Glass sheets slide across a row of vacuum pads that later grip them from below. The pads stand in a metal plate 1990 long and 190 wide, and we need the covering that goes on top of it. The plate's top lies 3 mm below the table's working surface, and the pads' rubber lips end level with that surface. There are eight pads, 180 x 55 each with corners of radius 12, 250 apart and centred on the plate's length, with their common centreline 42 from the front edge. The covering must lead the glass over the lips without scratching it and still let the pads seal. A clamp presses on the glass above it with about 0.04 MPa. Screw heads in the plate are sunk flush and may be covered. Each machine has two plates, so the yearly need is 120.

The surface has to be soft enough not to mark glass, and has to yield a little. If it were hard, glass resting on it would only just touch the pads' lips, and they might not seal. Felt 3 mm thick fills the height to the working surface. It settles slightly under the glass, which brings the lips into contact.

The sheet is 1990 x 190, the full size of the plate, with eight openings of 184 x 59. They leave 2 mm round each pad, so the felt cannot creep under a lip when it is glued slightly off. Their corners have a radius of 14. In front of the openings a strip 12.5 wide remains, enough to hold its glue.

It is laser-cut from the roll, so the openings need no die at 120 a year. It is glued down over the screw heads.

The model, in OpenSCAD:

```openscad
/*
Separation felt.

x = 0 is the middle of its length and z = 0 the plate's top. The front edge lies at y = -240, the back edge at y = -50.
*/

$fn = 96;
eps = 0.01;

function row(count, pitch, middle = 0) =
    [for (k = [0 : count - 1]) middle + (k - (count - 1) / 2) * pitch];

FELT = 3;
HALF = 2000;
THROAT_GAP = 50;
SEP_Y = -198;
SEP_FRONT = -240;
PLATE_L = HALF - 10;  // length of the plate under the felt, two to a machine
SUCTION_XS = row(8, 250);
SUCTION = [180, 55];

module panel(x0, x1, y0, y1, r = 0) {
    translate([x0 + r, y0 + r])
        offset(r = r)
            square([x1 - x0 - 2 * r, y1 - y0 - 2 * r]);
}

w = SUCTION[0] / 2 + 2;
h = SUCTION[1] / 2 + 2;

difference() {
    linear_extrude(height = FELT)
        panel(-PLATE_L / 2, PLATE_L / 2, SEP_FRONT, -THROAT_GAP);
    for (x = SUCTION_XS)
        translate([0, 0, -eps])
            linear_extrude(height = FELT + 2 * eps)
                panel(x - w, x + w, SEP_Y - h, SEP_Y + h, 14);
}
```
